Above a robot's tool cabinet a sliding door is pulled up by an air cylinder, which hangs from a crosspiece. One end of that crosspiece needs a post. The whole frame leans 20° from vertical; measure along the lean.

The post stands on a 40 mm square tube whose top is z = 0 and carries the crosspiece, also 40 mm square, at z = 600. A second post stands 215 mm to the side. The cylinder hangs between them, 85 mm from yours and 44 mm in front of its axis, and pulls down with 227 N.

Somebody will lean on the frame: allow 500 N sideways at the top, without help from the other post. Hoses get taped to it, so no sharp edges. Ten a year.

The cylinder hardly matters. This post takes 227 x 130 / 215 = 137 N of its pull, and the 44 mm offset adds 6 N m. The person leaning on the frame decides: 500 N x 600 mm = 300 N m at the foot.

A 40 x 40 x 3 mm square tube has a section modulus of about 4760 mm³, so it sees 63 MPa, about a quarter of the yield strength of S235. It bends equally well both ways, which suits a push from any side. It also matches the tubes above and below, so the faces run flush and the weld can go right round.

The post is sawn square at both ends, 600 mm long. The lean belongs to the whole frame, so no mitre is needed. The tube's 5 mm corner radius is kind to the taped hoses, and there are no holes to deburr.

The part in CadQuery (millimetres):

```python
"""Frame stay."""

import cadquery as cq

TUBE_WALL = 3
TUBE_CORNER = 5
FRAME_TUBE = 40
FRAME_LENGTH = 1240
JAMB_LENGTH = 640


def square_prism(size, length, radius):
    return cq.Workplane("XY").rect(size, size).extrude(length).edges("|Z").fillet(radius)


def square_tube(length, size):
    outside = square_prism(size, length, TUBE_CORNER)
    bore = square_prism(size - 2 * TUBE_WALL, length, TUBE_CORNER - TUBE_WALL)
    return outside.cut(bore)


result = square_tube(FRAME_LENGTH - JAMB_LENGTH, FRAME_TUBE)
```
